A robot's shoulder motor sticks out of its cast housing and has to be shut in, with its plugs and wires, against welding spatter.

- The housing ends in a flat ring, 210 mm outside and 182 mm inside, with four M4 threads on a 196 circle at 0°, 90°, 180° and 270°. The ring's face is the datum.
- The motor, 120 mm across and centred, ends 113 mm above it. Wires loop behind the motor up to 167 mm.
- A wire bundle about 20 mm thick crosses into this space from outside at 122°, about 90 mm above the ring. It is already in place when the cover is fitted, and can't be unplugged first.
- A second cover goes on the turret afterwards. It encloses the bundle up to where it crosses into this space, and is cut out to pass round this cover with a gap of 0.6 mm.
- No load beyond a knock by hand.
- Light, because it rides on the arm's turret.
- Number a year: 60.

At 60 a year a mould doesn't pay, and the shape is a closed dome with a flange and a side opening. Printing in PA12 makes it in one piece without tools.

The dome is 188 mm across and 180 mm high with a 2.5 mm wall. That leaves 10 mm above the wire loops and about 31 mm round the motor. Its end is rounded with a 28 mm radius. The flange follows the housing's ring at 210 mm and is 4 mm thick under the four screws, whose heads just clear the dome.

The opening at 122° is a slot 44 mm wide that starts at the flange's edge and ends round, 125 mm up. Because it is open at the rim, the cover slides straight over the bundle. The slot lies wholly inside the turret's second cover, which keeps spatter out of it; without that cover it would stand open. It is little more than twice the bundle's width, which is enough to slide past. The dome can't grow outward, as the second cover passes it with only 0.6 mm.

CAD program (FreeCAD, mm):

```python
"""Shoulder cover."""

import math

import FreeCAD as App
import Part
from FreeCAD import Vector


def polar(r, angle):
    return r * math.cos(math.radians(angle)), r * math.sin(math.radians(angle))


def circle_of(d, count, z=0, start=0):
    return [Vector(*polar(d / 2, start + 360 * k / count), z) for k in range(count)]


CLEAR = {3: 3.4, 4: 4.5, 5: 5.5, 6: 6.6, 8: 9, 10: 11, 12: 13.5, 16: 17.5}
SHOULDER_R = 105
SHOULDER_COVER_L, COVER_WALL, SHOULDER_COVER_BOLTS = 180, 2.5, circle_of(196, 4)


def slot(length, width, x):
    """Upright slot face, centred on the x axis and facing +x."""
    w, h = width / 2, (length - width) / 2
    sides = [
        Part.LineSegment(Vector(x, -w, -h), Vector(x, -w, h)).toShape(),
        Part.Arc(Vector(x, -w, h), Vector(x, 0, h + w), Vector(x, w, h)).toShape(),
        Part.LineSegment(Vector(x, w, h), Vector(x, w, -h)).toShape(),
        Part.Arc(Vector(x, w, -h), Vector(x, 0, -h - w), Vector(x, -w, -h)).toShape(),
    ]
    return Part.Face(Part.Wire(sides))


def shoulder_dome(inset):
    r, top = SHOULDER_R - 11 - inset, SHOULDER_COVER_L - inset
    dome = Part.makeCylinder(r, top)
    rim = [e for e in dome.Edges if abs(e.CenterOfMass.z - top) < 0.01]
    return dome.makeFillet(28 - inset, rim)


part = shoulder_dome(0).cut(shoulder_dome(COVER_WALL))

flange = Part.makeCylinder(SHOULDER_R, 4).cut(Part.makeCylinder(SHOULDER_R - 12, 4))
part = part.fuse(flange).removeSplitter()

for place in SHOULDER_COVER_BOLTS:
    part = part.cut(Part.makeCylinder(CLEAR[4] / 2, 4, place))

# the harness enters here
opening = slot(250, 44, 60).extrude(Vector(60, 0, 0))
opening.rotate(Vector(0, 0, 0), Vector(0, 0, 1), 122)
part = part.cut(opening)

result = part.removeSplitter()
Part.show(result)
```
